- Job: hold one end of a cross shaft in a mobile robot's welded frame. The robot's two wheel arms swing on this shaft.
- Datum: outer face of the frame wall, on the shaft's axis.
- Wall: 6.35 mm steel plate with a 56.6 mm round hole.
- Shaft: 35 mm, ground and hard-chromed. It slides through both walls after painting, and must then neither turn nor shift.
- The welding jig leaves the two walls' bores up to 0.2 mm out of line, and the frame is not bored afterwards.
- Outside: an arm's bearing flange runs 15.15 mm out from the datum. An O-ring round it, 53 mm across, needs a flat face to seal on.
- Access: a tool reaches the shaft from below, 25.35 mm inward of the datum.
- Load: up to 3.6 kN on an uneven floor, the frame bearing down on the shaft. The arm's wheels push back up about 115 mm out from the datum.
- Needed: 1,000 a year.

The sleeve is welded to the wall, so it is mild steel, turned and bored to size beforehand. A 56 mm spigot enters the wall's hole and a 60 mm shoulder stops against its outer face, which sets the depth without measuring.

The bore is 35.4 mm. Its 0.4 mm of play is twice the jig's error, so the shaft passes through both sleeves without line boring. Play alone would let the shaft rattle, so an M8 set screw from below, 25.35 mm inward, pushes it against the top of the bore. The load works against the screw: the wheels push up 101 mm beyond the sleeve's outer rim, which levers the shaft down on the screw, 39 mm inside that rim, with up to 3.6 x 101 / 39 = 9.3 kN. Tightened to 17 N m, the screw pushes with about 17 / (0.2 x 0.008) = 10,600 N. The contact stays closed, but with little to spare, so the screw must be set with a torque wrench.

The sleeve ends 14.65 mm outside the wall, 0.5 mm short of the bearing flange. Its end face, flat to 58 mm across, covers the whole O-ring. Inward it runs on to 33.35 mm, which puts solid metal round the screw and gives the shaft 46 mm of seat between the chamfers. Chamfers of 1 mm lead the shaft in.

The model, in CadQuery:

```python
"""Pivot sleeve. The origin is at the wall's outer face, on the bore's axis, 0.2 mm under that of the clamped shaft; z points outward, and x (AFT) points down."""

import cadquery as cq

T6 = 6.35
WALL_Y = 205
WALL_OUT = WALL_Y + T6
SLEEVE_BORE = 35.4  # its play is twice what the welding jig leaves the sleeves out of line
SLEEVE_FROM, SLEEVE_TO, SET_SCREW_Y, BOSS_D, BOSS_SEAT = 178, 226, 186, 60, 56
AFT = (1, 0, 0)

z0, z1 = SLEEVE_FROM - WALL_OUT, SLEEVE_TO - WALL_OUT

sleeve = (
    cq.Workplane("XY", origin=(0, 0, z0))
    .circle(BOSS_SEAT / 2)
    .extrude(-z0)
    .faces(">Z")
    .workplane()
    .circle(BOSS_D / 2)
    .extrude(z1)
    .faces(">Z")
    .workplane()
    .hole(SLEEVE_BORE)
    .faces("<Z or >Z")
    .edges()
    .chamfer(1)
)

set_screw = (
    cq.Workplane(cq.Plane(origin=(0, 0, SET_SCREW_Y - WALL_OUT), xDir=(0, 1, 0), normal=AFT))
    .circle(8 / 2)
    .extrude(BOSS_D)
)

result = sleeve.cut(set_screw)
```
